When the drive of an indexing table has gone back, this pawl must stop the ratchet from turning forward. Datum: table axis; y outward through the notch, x the way the ratchet turns; mm, pawl shut.

- Pivot: a 9.96 pin at (−27.0, 43.3), with 10.4 of height for the pawl.
- Notch flank: from (−3.5, 35) upward at 145° to x, out to radius 42. Ratchet and pawl overlap by 9.2 in height. The flank pushes with up to 2.8 kN.
- A ramp arrives from +x and presses the pawl shut. At the end it bears over 2 mm round (−10.8, 50.9), on a line at 188° to x, and over 8.2 of the pawl's height.
- With the ramp gone, a spring (5.4 across, 17 long, 5.2 N) lifts the pawl 14.5°, clear of the ratchet. It comes from a 10 mm post at (−45.8, 26.2), 6 deep in it, at 32° to x. The post may also serve as the stop.
- 300 a year, greased.

Two small flats carry everything, so the pawl is O1 tool steel, milled to outline, hardened, and ground on tip and back.

The tip lies flat on the flank for 6.5 mm, of which about 5 mm is inside the ratchet's edge. Over 9.2 mm of height that gives 2,800 / 46 = 61 MPa. The flank pushes 17 mm from the pivot, and the ramp presses back at the same lever, so the ramp also carries about 2.8 kN. It bears on only 2 mm by 8.2 mm, which gives 2,800 / 16.4 = 171 MPa: the higher of the two pressures, and still far below what hardened O1 bears.

The back has a 5 mm flat where the ramp comes to rest. In front of it a rounded horn reaches toward the arriving ramp and lets it ride up, which turns the pawl down into the notch.

Behind the pivot a tail holds the spring in a 6 mm pocket, 3 mm deep, and comes to rest on the post when the pawl is lifted. The thickness is 10 mm, for 0.2 mm of play on each side.

The model, in build123d:

```python
"""Locking pawl."""

from math import asin, atan2, cos, degrees, radians, sin
from build123d import *

UP = (Align.CENTER, Align.CENTER, Align.MIN)


def polar(radius, angle):
    return Vector(radius * cos(radians(angle)), radius * sin(radians(angle)))


def turn(point, angle):
    return Vector(point).rotate(Axis.Z, angle)


LEAD = 0.5
POCKET_CORNER = 0.5
ROOT_R = 35
FLANK_WAY = polar(1, 145)
NOTCH_FLOOR = 3.5
FLANK_FOOT = Vector(-NOTCH_FLOOR, ROOT_R)
PAWL_T = 10
BOSS_R = 8
PIVOT_R = 51
PIN_D = 10
POST_D = 10
POCKET_D = 6
POCKET_DEPTH = 3
PAWL_SPRING, POST_POCKET_DEPTH = dict(wire=0.6, outer=5.4, active_coils=16, free_length=24, fitted_length=17), 6
POST_REACH = PAWL_SPRING["fitted_length"] + POST_D / 2 - POST_POCKET_DEPTH
LOCK_AT, LOCK_DIP, LOCK_BEARS, LOCK_HORN = 122, 14.5, (4.5, 11), Vector(-0.5, 43.5)
LOCK_CENTRE, LOCK_TAIL = polar(PIVOT_R, LOCK_AT), LOCK_AT - 90 - LOCK_DIP
LOCK_SEAT = Vector(-9, -4.5)  # from the pivot, along the tail
LOCK_POST = LOCK_SEAT - Vector(POST_REACH, 0)
DWELL_R, DWELL_AT, DWELL_SLOPE, DWELL_LAP = 52, 102, 4, 2


def bevelled(corners):
    """The points of a turned section given as (radius, z) or (radius, z, chamfer)."""
    points = []
    for before, here, after in zip(corners[-1:] + corners[:-1], corners, corners[1:] + corners[:1]):
        at = Vector(here[:2])
        ends = [at + (Vector(o[:2]) - at).normalized() * here[2] for o in (before, after)] if len(here) > 2 else [at]
        points += [(p.X, p.Y) for p in ends]
    return points


def section(corners, plane=Plane.XZ):
    with BuildSketch(plane) as sketch:
        Polygon(*bevelled(corners), align=None)
    return sketch.sketch


def turned(corners):
    with BuildPart() as part:
        revolve(section(corners), Axis.Z)
    return part.part


def wrapped(circles):
    """A face wrapped anticlockwise round (centre, radius) circles; a negative radius is a hollow."""
    circles = [(Vector(c), r) for c, r in circles]
    ways = [degrees(atan2((b - a).Y, (b - a).X) + asin((ra - rb) / (b - a).length)) - 90
            for (a, ra), (b, rb) in zip(circles, circles[1:] + circles[:1])]
    with BuildSketch() as sketch:
        with BuildLine():
            for k, (centre, r) in enumerate(circles):
                came, goes = ways[k - 1], ways[k]
                sweep = (goes - came) % 360 - (360 if r < 0 else 0)
                ThreePointArc(*[centre + polar(r, came + sweep * f) for f in (0, 0.5, 1)])
                following, radius = circles[(k + 1) % len(circles)]
                Line(centre + polar(r, goes), following + polar(radius, goes))
        make_face()
    return sketch.sketch


def eased_pocket(d, length):
    """A pocket along +Z whose floor, at z = 0, has a round corner."""
    with BuildPart() as pocket:
        Cylinder(d / 2, length, align=UP)
        fillet(pocket.edges().group_by(Axis.Z)[0], POCKET_CORNER)
    return pocket.part


def led_in_bore(d, length):
    """A bore along +Z with a lead-in at each end."""
    return turned([(0, 0), (d / 2 + LEAD, 0), (d / 2, LEAD), (d / 2, length - LEAD), (d / 2 + LEAD, length), (0, length)])


def facing(point, normal):
    return Plane(origin=point, z_dir=normal).location


def flank(along, off=0):
    """A point up the notch's flank, and so far off it into the notch."""
    return FLANK_FOOT + FLANK_WAY * along + turn(FLANK_WAY, -90) * off


def dwell(along, off=0):
    """A point of the flat on which the ramp meets the locking pawl: along it the way the ramp moves as it arrives, and off it outward."""
    return polar(DWELL_R, DWELL_AT) + turn((off, along), DWELL_AT - DWELL_SLOPE)


LOCK_FLAT = (-DWELL_LAP / 2, 2 * DWELL_LAP)


def lock_pawl_outline():
    """The locking pawl about its pivot: tip, horn that leads the ramp in, flat back, and a tail that rests on the spring post."""
    mouth, rest = LOCK_SEAT.X - POCKET_DEPTH, LOCK_POST.Y + POST_D / 2
    tail = lambda along, across: LOCK_CENTRE + turn((along, across), LOCK_TAIL)
    circles = [(flank(LOCK_BEARS[0], 2), 2), (LOCK_HORN, 2), (dwell(LOCK_FLAT[0], -4), 4), (dwell(LOCK_FLAT[1], 4), -4), (LOCK_CENTRE, BOSS_R),
               (tail(LOCK_POST.X - 1, rest + 2), 2), (tail(mouth - 2.2, rest - 2.2), -2.2), (tail(mouth + 1, -7.8), 1), (LOCK_CENTRE, BOSS_R),
               (flank(LOCK_BEARS[1], -4), -4)]
    return wrapped([(centre - LOCK_CENTRE, r) for centre, r in circles])


outline = lock_pawl_outline()
seat = turn(LOCK_SEAT, LOCK_TAIL)
pocket_angle = LOCK_TAIL + 180
lead = 0

with BuildPart() as part:
    extrude(outline, amount=PAWL_T, dir=(0, 0, 1))
    if lead:
        chamfer(part.edges().group_by(Axis.Z)[-1], lead)
    add(led_in_bore(PIN_D, PAWL_T), mode=Mode.SUBTRACT)
    with Locations(facing(seat + (0, 0, PAWL_T / 2), polar(1, pocket_angle))):
        add(eased_pocket(POCKET_D, POST_REACH), mode=Mode.SUBTRACT)

result = part.part
```
